On a server drive tray, a spring-loaded latch holds the front lever shut by this stud near the lever's free end. Depths in mm run from the lever's outer face, along the stud's axis.

- Lever: 1 mm stainless sheet with a 4.3 hole, countersunk outside to 6.7 at 120°. Nothing may stand proud of that face.
- Latch tooth: 3.5 high, rear face at depth 5.3. Its tip is 3.0 from the axis at rest and 5.5 when withdrawn. On closing, the stud must push it aside by its 60° ramp.
- Pocket round the stud: 9.6 high, floor at depth 6.8. The lever can press 0.4 past its latched place.
- A tug on the lever loads the stud with 53 N along its axis.
- It is fixed before the lever is fitted.
- Yearly need: 200,000.

Wire of stainless 304 is headed to shape, and the outer end is spun into the countersink. It finishes 0.05 mm below the lever's face and shows as a ring. A shoulder, 5.2 mm across, bears on the back of the sheet and takes the setting force.

The head is 9 mm across. It therefore reaches 1.5 mm over the latch tooth and is 1 mm clear once the tooth withdraws. It also stays under twice the wire's diameter, which suits heading. The 5.2 mm shank passes the tooth's tip with 0.4 mm to spare.

The head is 0.9 mm thick and ends at depth 6.2. That leaves 0.6 mm to the pocket's floor, enough for the lever's 0.4 mm of overtravel. Its far rim has a 0.3 mm chamfer, which rides down the tooth's ramp.

The part in FreeCAD (millimetres):

```python
"""Catch stud."""

from math import radians, tan
import FreeCAD as App
import Part
from FreeCAD import Vector

SHEET = 1                                            # the lever's thickness
GAP = 0.2
RING_D = 6.7
RING_CONE = 120
STUD_END_D, STUD_D, STUD_HEAD_D, STUD_HEAD_T, CATCH_Y = 4.2, 5.2, 9, 0.9, 5.3
SUNK, PLAY = 0.05, 0.1                               # the spun end below the sheet's face, and the play in its hole


def sunk_end(pin, sink, cone):
    """(r, z) of a pin's end that fills a countersink whose mouth is at z = 0, from the axis to the shank."""
    rim = sink / 2 - 2 * PLAY
    depth = lambda r: (sink / 2 - r) / tan(radians(cone / 2))
    return [(0, SUNK), (rim, SUNK), (rim, depth(rim)), (pin / 2, depth(pin / 2))]


def stud_body():
    """(r, z) from the shoulder to the head, whose far rim rides down the latch's ramp."""
    r, head, top = STUD_D / 2, STUD_HEAD_D / 2, CATCH_Y + STUD_HEAD_T
    return [(STUD_END_D / 2, SHEET), (r, SHEET), (r, CATCH_Y - GAP), (r + GAP, CATCH_Y), (head, CATCH_Y), (head, top - 0.3), (head - 0.3, top), (0, top)]


profile = sunk_end(STUD_END_D, RING_D, RING_CONE) + stud_body()

outline = Part.makePolygon([Vector(r, 0, z) for r, z in profile + profile[:1]])
result = Part.Face(outline).revolve(Vector(0, 0, 0), Vector(0, 0, 1), 360)
Part.show(result)
```
